This is the face of a robotic mower: it holds the forward sensors. x is right, y forward of the drive axle, z up from 128 mm below it.

- Fisheye camera at (17, 250) in x and z, depth sensor at (-13, 250). Their boards rest at y 376, each on two screws 13 mm above and below. The optics need openings of 16 mm and 22 x 13 mm.
- One clear pane, 86 x 45 mm seen from the front and 2 mm thick measured fore and aft, covers both, centred at z 247.
- A cover, sealed with a bead of silicone, closes the sensors' room behind, at y 360: 58 x 37 mm clear, screws 67 mm apart, centred on (2, 250).
- A 20 mm speaker at (-62, 243) must be heard.
- The hood above offers screw bosses at (±44, 370.5), faces at z 265.
- Room: 175 mm wide, z 212 to 274; outside x ±69 stay below z 269.7.

The sensors must stay dry under a hose, the rest may get wet. 50,000 a year, in full sun.

Full sun decides for ASA. The speaker needs open slots, so water will get in. I therefore don't try to seal the whole head, only a walled case round the two sensors, which pane and rear cover shut.

The front leans forward by 15.5 degrees toward the top, so drips fall clear of the pane. The pane sits flush in a recess, 86.4 x 45.4 mm seen from the front and 2 mm deep fore and aft, glued to a thickened seat with the two openings. Because of the lean, the pane itself is 46.7 mm high along its slope and 1.93 mm thick. Posts behind it carry the sensor boards and the cover's screws.

To each side is a grille of nine slots, 1.8 mm high. The left one lets the speaker out, and the right one matches it. Slots, case and posts all run straight fore and aft, so a mould that opens forward needs no slide for them. The general wall is 2.6 mm measured level, which makes 2.5 mm square to the leaning front.

Two tabs reach the hood's bosses, with slots open to the rear, so the head can shift a little before its screws are tightened. The upper corners are cut away at z 269.7.

CAD program (build123d, mm):

```python
"""Sensor head."""

import math
from build123d import *

CUT = Mode.SUBTRACT
THIN = 2.6
RIB = 1.9
DRAFT = 0.65
GATE_SINK = 0.8  # depth of the pocket that takes the stub of a neighbour's gate
PILOT = {2.2: 1.7, 2.9: 2.3, 3.5: 2.8, 4.2: 3.4}  # cored holes for screws that form their own thread
CASE = (58, 37, 3)
CASE_SCREW = 33.5
CASE_PILOT = 13
HEAD_CASE_Y = 360
HEAD_BACK, HEAD_FOOT, HEAD_TOP, HEAD_LEAN, FACE_Y, EYE_Z = 366, 212, 273.5, 15.5, 380, 250
WINDOW_W, WINDOW_H, WINDOW_Z, WINDOW_T = 86, 45, 247, 2
GRILLE_X, GRILLE_W, GRILLE_Z, GRILLE_PITCH, GRILLE_SLOTS = 62, 21, 229, 3.8, 9
FISHEYE_X, DEPTH_X = 17, -13
EYES_X = (FISHEYE_X + DEPTH_X) / 2
SENSOR_Y, SENSOR_SCREW, SPEAKER = 376, 13, (-62, 374, 243)
HEAD_SCREW, HEAD_SEAT = (44, 370.5), 265
WING_Z = 270


def both(points):
    """Each place on the right, and its twin on the left."""
    return [(s * p[0], *p[1:]) for p in points for s in (1, -1)]


def whole(half):
    """The corners of a symmetric outline from those of its right half."""
    return [*half, *[(-p[0], *p[1:]) for p in half[::-1] if p[0]]]


def tan(degrees):
    return math.tan(math.radians(degrees))


def oblong(w, l, r, x=0, y=0):
    return [(x + i * w / 2, y + j * l / 2, r) for i, j in ((1, -1), (1, 1), (-1, 1), (-1, -1))]


def outline(corners, inset=0, plane=Plane.XY):
    """A sketch through corners (u, v) or (u, v, radius), drawn inset from them."""
    points = [Vector(c[0], c[1]) for c in corners]
    turn = math.copysign(1, sum(a.cross(b).Z for a, b in zip(points, points[1:] + points[:1])))
    arcs = []
    for k, (p, corner) in enumerate(zip(points, corners)):
        a, b = (p - points[k - 1]).normalized(), (points[(k + 1) % len(points)] - p).normalized()
        p += Vector(-(a + b).Y, (a + b).X) * (turn * inset / (1 + a.dot(b)))
        r = max(corner[2] - inset * turn * math.copysign(1, a.cross(b).Z), 0.5) if len(corner) > 2 and corner[2] else 0
        half = math.radians(a.get_angle(b)) / 2
        arcs.append((p - a * r * math.tan(half), p + (b - a).normalized() * r * (1 / math.cos(half) - 1), p + b * r * math.tan(half)) if r else (p, p, p))
    edges = []
    for arc, following in zip(arcs, arcs[1:] + arcs[:1]):
        edges += [Edge.make_three_point_arc(*arc)] if (arc[0] - arc[2]).length > 1e-6 else []
        edges += [Edge.make_line(arc[2], following[0])] if (arc[2] - following[0]).length > 1e-6 else []
    return Face(Wire(edges)).moved(plane.location)


def prism(corners, start, end, draft=0, inset=0, plane=Plane.XY):
    """An outline drawn out from start to end along the plane's normal; with draft it narrows on the way."""
    face, way = outline(corners, inset, plane.offset(start)), plane.z_dir * (end - start)
    if not draft:
        return Solid.extrude(face, way)
    far = outline(corners, inset + abs(end - start) * tan(draft), plane.offset(end))
    sides = [Face(Wire.make_polygon([a @ 0, a @ 1, b @ 1, b @ 0])) if a.geom_type == GeomType.LINE else Shell.make_loft([Wire([a]), Wire([b])], True).face()
             for a, b in zip(face.edges(), far.edges())]
    return Solid(Shell([face, far, *sides])).fix()


SIDE = Plane.YZ  # sketches in (y, z), drawn out along x
FRONT = Plane.XZ  # sketches in (x, z), drawn out along -y


def block(x0, x1, y0, y1, z0, z1):
    return Solid.make_box(abs(x1 - x0), abs(y1 - y0), abs(z1 - z0), Plane((min(x0, x1), min(y0, y1), min(z0, z1))))


def pin(d, start, end, u=0, v=0, draft=0, plane=Plane.XY):
    """A round of diameter d at start; with draft it narrows toward end, with a negative one it widens."""
    base = Plane(plane.from_local_coords((u, v, start)), x_dir=plane.x_dir, z_dir=plane.z_dir * math.copysign(1, end - start))
    length = abs(end - start)
    return Solid.make_cone(d / 2, d / 2 - length * tan(draft), length, base) if draft else Solid.make_cylinder(d / 2, length, base)


def boss(screw, tip, root, u, v, plane=Plane.XY):
    return pin(2 * screw + 0.4, tip, root, u, v, -DRAFT, plane)


def pilot(screw, tip, floor, u, v, plane=Plane.XY):
    return pin(PILOT[screw], tip, floor, u, v, DRAFT, plane)


def camera_case(rim, root, u, v, plane=Plane.XY):
    """The wall round a camera, which its cover shuts."""
    corners = oblong(*CASE, u, v)
    return prism(corners, rim, root, -DRAFT, -RIB, plane) - prism(corners, rim, root, DRAFT, 0, plane)


def head_body(inset=0, back=0):
    def plan(z):
        rise = z - HEAD_FOOT
        front, side = FACE_Y + rise * tan(HEAD_LEAN), 86.8 - rise * tan(5)
        return outline(whole([(side + 0.6, HEAD_BACK - 14), (side - 1.2, front - 6.5, 4), (46, front, 0)]), inset, Plane.XY.offset(z)).outer_wire()
    return Solid.make_loft([plan(HEAD_FOOT - 1), plan(HEAD_TOP + 1)], True) & block(-100, 100, HEAD_BACK - back, 420, 190, 300)


def face_layer(corners, depth0, depth1):
    """An outline (x, z) drawn through the sensor head's face, between two depths."""
    slab = [(FACE_Y - depth + (z - HEAD_FOOT) * tan(HEAD_LEAN), z) for depth, z in ((depth0, 200), (depth0, 290), (depth1, 290), (depth1, 200))]
    return prism(corners, -420, -360, plane=FRONT) & prism(slab, -100, 100, plane=SIDE)


pane = oblong(WINDOW_W + 0.4, WINDOW_H + 0.4, 2.2, 0, WINDOW_Z)
posts = [(x, SENSOR_Y, EYE_Z + s * SENSOR_SCREW) for x in (FISHEYE_X, DEPTH_X) for s in (1, -1)] + [(EYES_X + s * CASE_SCREW, HEAD_CASE_Y, EYE_Z) for s in (1, -1)]
with BuildPart() as head:
    add(head_body())
    add(head_body(THIN, 1), mode=CUT)
    add(face_layer(oblong(WINDOW_W + 4, WINDOW_H + 4, 3, 0, WINDOW_Z), 1, WINDOW_T + 2.2))
    add(camera_case(-HEAD_CASE_Y, -400, EYES_X, EYE_Z, FRONT) & head_body(WINDOW_T + 1, 7))
    add([boss(2.9, -y, -400, x, z, FRONT) & head_body(WINDOW_T + 1, 7) for x, y, z in posts])
    add([pilot(2.9, -y, -y - CASE_PILOT, x, z, FRONT) & head_body(WINDOW_T + 1.6, 7) for x, y, z in posts], mode=CUT)
    add([prism(oblong(14, THIN - 0.1, 0, x, HEAD_SEAT - THIN / 2), -HEAD_BACK, -410, -DRAFT, plane=FRONT) & head_body(THIN / 2) for x, _ in both([HEAD_SCREW])])
    add([face_layer(pane, -1, WINDOW_T), *[prism(oblong(4, 16, 1.9, x, y - 6), HEAD_SEAT - 4, HEAD_SEAT + 1) for x, y in both([HEAD_SCREW])]], mode=CUT)
    add(face_layer(oblong(11, 2 * GATE_SINK, 0.5, 0, WINDOW_Z + WINDOW_H / 2), -1, WINDOW_T), mode=CUT)  # room for the stub of the pane's gate, at its upper edge
    add([pin(16, -375, -400, FISHEYE_X, EYE_Z, 0, FRONT), prism(oblong(22, 13, 3, DEPTH_X, EYE_Z), -400, -375, plane=FRONT)], mode=CUT)
    for side in (1, -1):
        add([prism(oblong(GRILLE_W, 1.8, 0.8, side * GRILLE_X, GRILLE_Z + k * GRILLE_PITCH), -410, -370, plane=FRONT) for k in range(GRILLE_SLOTS)], mode=CUT)
        add(block(side * 69, side * 100, 350, 420, WING_Z - 0.3, 300), mode=CUT)
    x, y, z = SPEAKER
    add((pin(21, -y, -400, x, z, -1, FRONT) - pin(17.5, -y, -400, x, z, 1, FRONT)) & head_body(THIN / 2))
    add(block(-100, 100, 350, 420, HEAD_FOOT, HEAD_TOP), mode=Mode.INTERSECT)

result = head.part
```
